This deck carries a satellite's telescope and its payload electronics. All radii count from the hull's axis.

- It lies on a flat flange, clear out to a radius of 967 mm, with 24 M10 bolts and two 12 mm dowels on a 590 mm radius.
- Six 50 mm aluminium struts meet its underside at 460 mm, in three pairs with their heads 24° apart, and carry a 570 kg telescope.
- That telescope is lowered through the deck; its widest flange is 774 mm across.
- Fifteen bays, 24° apart, are centred at 790 mm. Fourteen hold 28 kg boxes on four M8 screws, 260 mm apart radially and 226 mm across, reaching 15 mm deep. One holds a tray on four M5 screws, 284 x 140 mm.
- Fifteen upright aluminium webs between the bays tie its top to the hull, from 610 to 960 mm.
- Launch gives 4.5 g, pushing the deck off its flange.
- Quantity: one a year.

Everything here meets in one plane, so a flat ring does it: 20 mm aluminium 5052-H32, cut by laser and then drilled and tapped. The alloy welds to the struts and webs.

The bore's radius is 415 mm. It lets the telescope's 387 mm flange pass with 28 mm to spare, and still leaves metal all round the strut heads at 460 mm. The rim stops at 960 mm, inside the flange's flat.

Thickness follows from the screws and the bending. M8 screws that reach 15 mm deep stay within 20 mm. At 4.5 g the telescope pushes with 25 kN, or 4.2 kN a strut, 130 mm inside the bolts. The heads of a pair are 190 mm apart, so at 45° their push spreads over 190 + 2 x 130 = 450 mm of ring at the bolts. That is 2 x 546,000 / (450 x 20² / 6) = 36 MPa, before the webs help; even where welding has annealed it, 5052 yields only at 65 MPa. With the boxes and the deck's own 126 kg, the 24 bolts share 48 kN, 2 kN each on average. They stand 154 mm apart, so about three take a pair's 8.4 kN, 2.8 kN each; with 1 kN each from the boxes and deck that makes 3.8 kN, still little for an M10.

The model, in build123d:

```python
"""Payload deck."""

from math import hypot
from build123d import *

class Taper:
    """A cone about the hull's axis, through two radii at two heights."""

    def __init__(self, r0, z0, r1, z1):
        self.r0, self.z0, self.z1, self.slope = r0, z0, z1, (r1 - r0) / (z1 - z0)

    def r(self, z, beyond=0):
        return self.r0 + self.slope * (z - self.z0) + beyond * hypot(1, self.slope)


CLEAR = {3: 3.4, 4: 4.5, 5: 5.5, 6: 6.6, 8: 9, 10: 11}
FRAME_T = 20
TELESCOPE = Taper(990, 4160, 1085, 5280)
FLANGE_BOLTS = 24
TUBE_BOLT_R = 590
DOWEL_D = 12
NOSE_CABLE_AZ = 60
BIPOD_HEAD = (460, 48)
PAYLOAD_BOX_R = 790
PAYLOAD_BAYS = 15
BOX_BOLTS = (260, 226)
TRAY_BOLTS = (284, 140)
UP = (Align.CENTER, Align.CENTER, Align.MIN)
DOWN = (Align.CENTER, Align.CENTER, Align.MAX)


def polar(r, angle, z=0):
    return Rot(0, 0, angle) * Pos(r, 0, z)


def around(r, count, start=0, z=0, turn=Location()):
    return [polar(r, start + k * 360 / count, z) * turn for k in range(count)]


def corners(size, z=0, turn=Location()):
    return [Pos(i * size[0] / 2, j * size[1] / 2, z) * turn for i in (-1, 1) for j in (-1, 1)]


def each(frames, places):
    return [frame * place for frame in frames for place in places]


def drill(d, places, depth=None):
    """Holes in the piece being built: right through, or from each place down its z."""
    with Locations(*places):
        if depth:
            Cylinder(d / 2, depth, align=DOWN, mode=Mode.SUBTRACT)
        else:
            Hole(d / 2)


def ring(inner, outer, height):
    Cylinder(outer, height, align=UP)
    Hole(inner)


def flange_bolts(r, z=0, turn=Location()):
    return around(r, FLANGE_BOLTS, 180 / FLANGE_BOLTS, z, turn)


def flange_holes(r, tapped=False):
    """A compartment flange: M10 bolts and two dowels."""
    drill(10 if tapped else CLEAR[10], flange_bolts(r))
    drill(DOWEL_D if tapped else DOWEL_D + 0.2, around(r, 2))


PAYLOAD_BAYS_AT = around(PAYLOAD_BOX_R, PAYLOAD_BAYS, NOSE_CABLE_AZ)

with BuildPart() as deck:
    ring(BIPOD_HEAD[0] - 45, TELESCOPE.r0 - 30, FRAME_T)
    flange_holes(TUBE_BOLT_R)
    drill(5, each(PAYLOAD_BAYS_AT[:1], corners(TRAY_BOLTS)))
    drill(8, each(PAYLOAD_BAYS_AT[1:], corners(BOX_BOLTS)))

result = deck.part
```
